- Holds a small servo motor inside a robot's elbow and sets the tension of its belt.
- Datum: the driven axis, with the motor's axis 48.3 below it.
- Motor: 60 square, pilot 50, four M4 clearance holes on a 70 circle, screwed from the motor's side.
- Housing: M4 threads at ±32.5, at heights of +8 and −11. The milled seat is 76 wide and runs from 25 below the axis to 19 above. It is sunk 2 into the cast face, with corners of 10.5 radius.
- The belt needs about 3 mm of adjustment along the line of centres. Its working pull peaks at 44 N, besides the tension.
- A cable bundle 18 thick runs along the driven axis. A slit rubber bush, 24 across where it is held, must grip it here, and the bundle goes in sideways.
- Enclosed and dry; 200 a year.

The forces are small, so a flat plate does the whole job: 4 mm S235, cut by laser, with four M4 threads tapped for the motor. Those threads have 5.7 turns, and no nuts are needed in a closed housing.

A 50.3 hole takes the motor's pilot. Four upright slots with 3 mm of travel let the plate slide and tighten the belt. The two top corners are rounded to 9 mm, and the others to 6. With 6 mm at the top too, the plate could rise only 0.6 of the 1.5 mm above its middle position before it met the corners of the housing's seat, which would leave 2.1 mm of the 3 needed. At 9 mm it still clears them by 0.5 mm at the top of its travel.

The bundle goes in from the side, so the 24 mm seat for the bush opens upwards through a throat 20 wide. The throat is narrower than the seat, which keeps the bush in. Between the seat and the pilot hole 11 mm of steel remain.

The plate is 75 wide only at the housing's seat and narrows to the motor's 60 below it.

The model, in FreeCAD:

```python
"""J4 motor plate. The origin is on the motor's axis, in the face that lies on the housing; the driven axis, J4, is 48.31 above it, along +y."""

import math
import FreeCAD as App
import Part
from FreeCAD import Vector

CLEARANCE = {3: 3.4, 4: 4.5, 5: 5.5, 6: 6.6, 8: 9, 10: 11, 12: 13.5, 16: 18}  # ISO 273 medium


def polar(r, degrees):
    return r * math.cos(math.radians(degrees)), r * math.sin(math.radians(degrees))


def ring(diameter, count, start=0):
    return [polar(diameter / 2, start + 360 * k / count) for k in range(count)]


def prism(edges, thick):
    """A closed outline in XY, extruded upwards."""
    return Part.Face(Part.Wire(edges)).extrude(Vector(0, 0, thick))


def slot(x, y, travel, d, thick):
    """A slot along y, centred on a point."""
    r, low, high = d / 2, y - travel / 2, y + travel / 2
    return prism([
        Part.Arc(Vector(x + r, high, 0), Vector(x, high + r, 0), Vector(x - r, high, 0)).toShape(),
        Part.LineSegment(Vector(x - r, high, 0), Vector(x - r, low, 0)).toShape(),
        Part.Arc(Vector(x - r, low, 0), Vector(x, low - r, 0), Vector(x + r, low, 0)).toShape(),
        Part.LineSegment(Vector(x + r, low, 0), Vector(x + r, high, 0)).toShape(),
    ], thick)


def upright(solid, thick):
    """The edges that run through the thickness of a plate."""
    return [e for e in solid.Edges if abs(e.CenterOfMass.z - thick / 2) < 0.01]


MOTOR_PILOT, MOTOR_CIRCLE, MOTOR_SCREW = 50, 70, 4
J4_CENTRES = 48.31
PLATE_THICK = 4
J4_PLATE_THREADS = [(32.5, -11), (32.5, 8), (-32.5, 8), (-32.5, -11)]  # from the J4 axis
TENSION = 3  # travel of the slots
KEYHOLE = (24, 20)  # in the plate of the J4 motor: seat of the bush, and the throat that the bundle goes in by


def keyhole(top):
    r, half = KEYHOLE[0] / 2, KEYHOLE[1] / 2
    neck = J4_CENTRES + math.sqrt(r**2 - half**2)  # where the throat meets the seat
    left, right = Vector(-half, neck, 0), Vector(half, neck, 0)
    upper_left, upper_right = Vector(-half, top, 0), Vector(half, top, 0)
    return prism([
        Part.Arc(left, Vector(0, J4_CENTRES - r, 0), right).toShape(),
        Part.LineSegment(right, upper_right).toShape(),
        Part.LineSegment(upper_right, upper_left).toShape(),
        Part.LineSegment(upper_left, left).toShape(),
    ], PLATE_THICK)


def j4_motor_plate():
    top = J4_CENTRES + 16
    points = [(-30, -30), (30, -30), (30, 19), (37.5, 28), (37.5, top), (-37.5, top), (-37.5, 28), (-30, 19)]
    outline = Part.makePolygon([Vector(x, y, 0) for x, y in points + points[:1]])
    plate = Part.Face(outline).extrude(Vector(0, 0, PLATE_THICK))
    plate = plate.makeFillet(6, [e for e in upright(plate, PLATE_THICK) if e.CenterOfMass.y < top - 1])
    # the top corners clear those of the housing's seat when the plate is slid right up
    plate = plate.makeFillet(9, [e for e in upright(plate, PLATE_THICK) if e.CenterOfMass.y > top - 1])

    cuts = [Part.makeCylinder(MOTOR_PILOT / 2 + 0.15, PLATE_THICK), keyhole(top + 1)]
    cuts += [slot(x, J4_CENTRES + y, TENSION, CLEARANCE[4], PLATE_THICK) for x, y in J4_PLATE_THREADS]
    cuts += [Part.makeCylinder(MOTOR_SCREW / 2, PLATE_THICK, Vector(x, y, 0)) for x, y in ring(MOTOR_CIRCLE, 4, 45)]
    return plate.cut(cuts).removeSplitter()


result = j4_motor_plate()
Part.show(result)
```
